In a manipulator's hollow boom, a hydraulic cylinder works on a 70 mm pin that crosses the whole box. This part supports the pin on the side from which it is fitted. From the boom's middle plane, the cylinder's eye reaches 69 mm. An inner rib lies from 75 to 95 mm, and the side wall with its reinforcement from 160 to 190 mm. The cylinder can push 371 kN, half of it on this side. The pin's head, 119 mm across, is held by three M10 screws on a 92 mm circle and must sit against the outside. Twenty are made a year.

If only the side wall held the pin, the pin would have to span 91 mm from the eye to the wall and would bend under 186 kN. So the boss runs the whole way: 120 mm long, from 1 mm beside the eye to the outer face of the reinforcement. It is welded to the rib near its inner end and to the wall at its outer end. The pin bears hardest beside the eye, so the rib takes most of the load, and the wall keeps the boss from tilting.

I turn it from S355, 120 mm outside, and bore it to 70 mm in line with the opposite side after welding. Pressure in the bore averages 186,000 / (70 × 118) = 23 MPa. As the pin bends, it is higher at the inner end: if only the first 35 mm carried, it would be 186,000 / (70 × 35) = 76 MPa, still far below the steel's yield of about 295 MPa at this thickness.

Three M10 threads, 22 mm deep, take the pin's head. The inner rim is sloped so that the cylinder's eye slides in without catching.

CAD program (build123d, mm):

```python
"""Trunnion boss. Its inner end is at z = 0, 70 mm from the boom's middle plane; z points outward, to the tapped end."""

import math
from collections import namedtuple
from build123d import *

Holes = namedtuple("Holes", "d spots kind depth", defaults=("drill", None))  # kind: drill, tap, sink, ream or nipple
PITCH = {6: 1, 8: 1.25, 10: 1.5, 12: 1.75, 16: 2, 20: 2.5}


def polar(r, angle, about=(0, 0)):
    return about[0] + r * math.cos(math.radians(angle)), about[1] + r * math.sin(math.radians(angle))


def circle_of(count, r, first=0, about=(0, 0)):
    return [polar(r, first + 360 * k / count, about) for k in range(count)]


END_PLAY = 0.5
Size = namedtuple("Size", "pin seat boss flange bush screws play", defaults=(END_PLAY,))  # pin, bush seat, boss and bush flange diameters; bush length; screw spots
LINK = Size(70, 80, 120, 100, 44, circle_of(3, 46))
LEAD_IN = 1
EDGE_BREAK = 0.5  # on the outer end's rim
RIM = (4, 2)
CAP_SCREW = 10
CAP_TAP = 22
NIPPLE = 16
NIPPLE_PITCH = 1.5
NIPPLE_TAP = 12
GREASE_BORE = 14.5
GREASE_WAY = 8
LONG_BOSS = 120


def section(points):
    """Half a section, (r, z), to revolve about z."""
    return Face(Wire.make_polygon([(r, 0, z) for r, z in points]))


def drill(holes, face):
    """Drills into a plane, or into the top face at that height. A blind thread has its core hole three pitches deeper."""
    with Locations(face if isinstance(face, Plane) else Plane.XY.offset(face)), Locations(*holes.spots):
        if holes.kind == "sink":
            CounterSinkHole(holes.d / 2 + 0.5, 1.12 * holes.d, holes.depth, counter_sink_angle=90)
        elif holes.kind == "nipple":
            Hole(NIPPLE / 2, NIPPLE_TAP)
            Hole(GREASE_BORE / 2, NIPPLE_TAP + 3 * NIPPLE_PITCH)
            Hole(GREASE_WAY / 2)
        else:
            Hole(holes.d / 2, holes.depth)
        if holes.kind == "tap" and holes.depth:
            Hole((holes.d - PITCH[holes.d]) / 2, holes.depth + 3 * PITCH[holes.d])


def bore_line(d, length):
    """The side of a bore with its lead-ins, from the top down."""
    return [(d / 2 + LEAD_IN, length), (d / 2, length - LEAD_IN), (d / 2, LEAD_IN), (d / 2 + LEAD_IN, 0)]


size = LINK
d = LINK.pin
length = LONG_BOSS
tapped = True

r = size.boss / 2
with BuildPart() as piece:
    revolve(section([(r - RIM[0], 0), (r, RIM[1]), (r, length - EDGE_BREAK), (r - EDGE_BREAK, length), *bore_line(d, length)]))
    if tapped:
        drill(Holes(CAP_SCREW, size.screws, "tap", CAP_TAP), length)

result = piece.part
```
